Each arm of an amphibious drone has a 3 mm LED inside that must be seen from below and from the side. We need the window that covers it.

Datum: hull axis and the frame's seam plane, x along the arm. The LED sits at x 80, tip 2 mm above the seam, pointing down. The opening in the arm's underside is a teardrop: radius 7.4 at x 71, radius 2.9 at x 101, with tangent sides. Around it, inside the arm, a flat shelf 1.4 mm wide faces up 14 mm below the seam; above it, 2 mm beyond the opening is free. The arm's outer skin lies 26.5 mm below the seam at x 65, 22 at x 80 and 18 at x 95.

The arm floods, so there is no pressure difference. It sees fresh water and strong sun. Twenty a year, fitted from inside.

With water on both sides this is a light guide and a plug, not a pressure window, so it can be one solid piece. Clear resin printing gives the transparent free form in batches of twenty. Sun would chalk the resin, so it gets a clear two-pack paint with a UV absorber, masked where the glue goes.

The body follows the opening with 0.4 mm of play all round. A flange 1.5 mm wide and 1.5 mm thick lies on the shelf. It gives the glue a flat face and keeps the lens from being pulled outward.

Below, the lens stands 1.5 mm proud of the skin, and a round teardrop keel swells from it. The keel's axis runs from 24.5 mm below the seam at the wide end to 16.5 at the narrow one, so it shows from the side. Left clear, though, it would gather the light downward like any domed lens: a ray from straight above leaves at most 48° off the vertical in air and 27° in water, and from the side the lamp would look dim. So the last coat of paint on the keel must be made milky with a little white pigment, which scatters the light to all sides. The support marks go on the hidden upper face.

The part in FreeCAD (millimetres):

```python
"""Lamp lens. A teardrop that swells toward the hull; the LED inside the arm shines down through it."""

import math
import FreeCAD as App
import Part
from FreeCAD import Vector

ARM_ROWS = [  # place along the arm, half width, height above the seam, depth below it
    (35, 76, 46, 35), (50, 59, 39, 31), (65, 45.5, 33, 26.5), (80, 35, 28.5, 22), (95, 28, 25.5, 18), (110, 23.5, 23.5, 15.5), (125, 20.5, 22, 14),
    (140, 18.5, 21, 13.5), (155, 17, 20, 13), (170, 16, 19.5, 13), (185, 15.5, 19, 13), (200, 16, 19, 14), (215, 20, 22, 20)]
ARM_FULL = {1: 0.62, -1: 0.66}  # how square the upper and the lower section is
ARM_LEAN = 0.12
LENS_ENDS = ((71, 7), (101, 2.5))  # place and radius of each end
LENS_SEAT_Z = -14
LENS_FLANGE = 1.5
LENS_KEEL = (-24.5, -16.5)


def polar(radius, angle):
    return radius * math.cos(math.radians(angle)), radius * math.sin(math.radians(angle))


def arm_skin(side, grow=0.0, past=0.0):
    """The upper (1) or lower (-1) half of one arm along X, grown or shrunk; past reaches over the seam."""
    sections = []
    for k, row in enumerate(ARM_ROWS):
        before, after = ARM_ROWS[max(k - 1, 0)], ARM_ROWS[min(k + 1, len(ARM_ROWS) - 1)]
        half, high = (row[i] + grow * math.hypot(1, (after[i] - before[i]) / (after[0] - before[0])) for i in (1, 2 if side > 0 else 3))
        full = ARM_FULL[side]
        x = row[0]
        edges = []
        for y in (half, -half):
            poles = [Vector(x, y, -side * past), Vector(x, y * (1 - ARM_LEAN), side * high * full),
                     Vector(x, y * full, side * high), Vector(x, 0, side * high)]
            if y < 0:
                poles.reverse()
            curve = Part.BezierCurve()
            curve.setPoles(poles)
            edges.append(curve.toShape())
        edges.append(Part.makeLine(Vector(x, -half, -side * past), Vector(x, half, -side * past)))
        sections.append(Part.Wire(edges))
    return Part.makeLoft(sections, True, False, False, 8)


def lens_outline(grow):
    (x0, r0), (x1, r1) = LENS_ENDS
    lean = math.degrees(math.acos((r0 - r1) / (x1 - x0)))
    a, b = (Vector(x, 0, 0) + Vector(*polar(r + grow, lean), 0) for x, r in LENS_ENDS)
    c, d = Vector(b.x, -b.y, 0), Vector(a.x, -a.y, 0)
    return Part.Face(Part.Wire([
        Part.makeLine(a, b),
        Part.Arc(b, Vector(x1 + r1 + grow, 0, 0), c).toShape(),
        Part.makeLine(c, d),
        Part.Arc(d, Vector(x0 - r0 - grow, 0, 0), a).toShape()]))


(x0, r0), (x1, r1) = LENS_ENDS
lean = math.degrees(math.atan2(LENS_KEEL[1] - LENS_KEEL[0], x1 - x0))

half_plan = lens_outline(-0.3).cut(Part.makeBox(2 * x1 + 20, 20, 2, Vector(-x1 - 10, 0, -1)))
keel = half_plan.Faces[0].revolve(Vector(0, 0, 0), Vector(1, 0, 0), 360)
turn = App.Rotation(Vector(0, 1, 0), -lean) * App.Rotation(Vector(1, 0, 0), 90)
place = App.Placement(Vector(x0, 0, LENS_KEEL[0]), turn) * App.Placement(Vector(-x0, 0, 0), App.Rotation())
keel = keel.transformed(place.toMatrix())

seat = Vector(0, 0, LENS_SEAT_Z)
lens = lens_outline(0).translated(seat).extrude(Vector(0, 0, -25))
lens = lens.common(arm_skin(-1, 1.5)).removeSplitter()
lens = lens.fuse(keel).removeSplitter()
flange = lens_outline(LENS_FLANGE).translated(seat).extrude(Vector(0, 0, LENS_FLANGE))
lens = lens.fuse(flange).removeSplitter()

result = lens
Part.show(result)
```
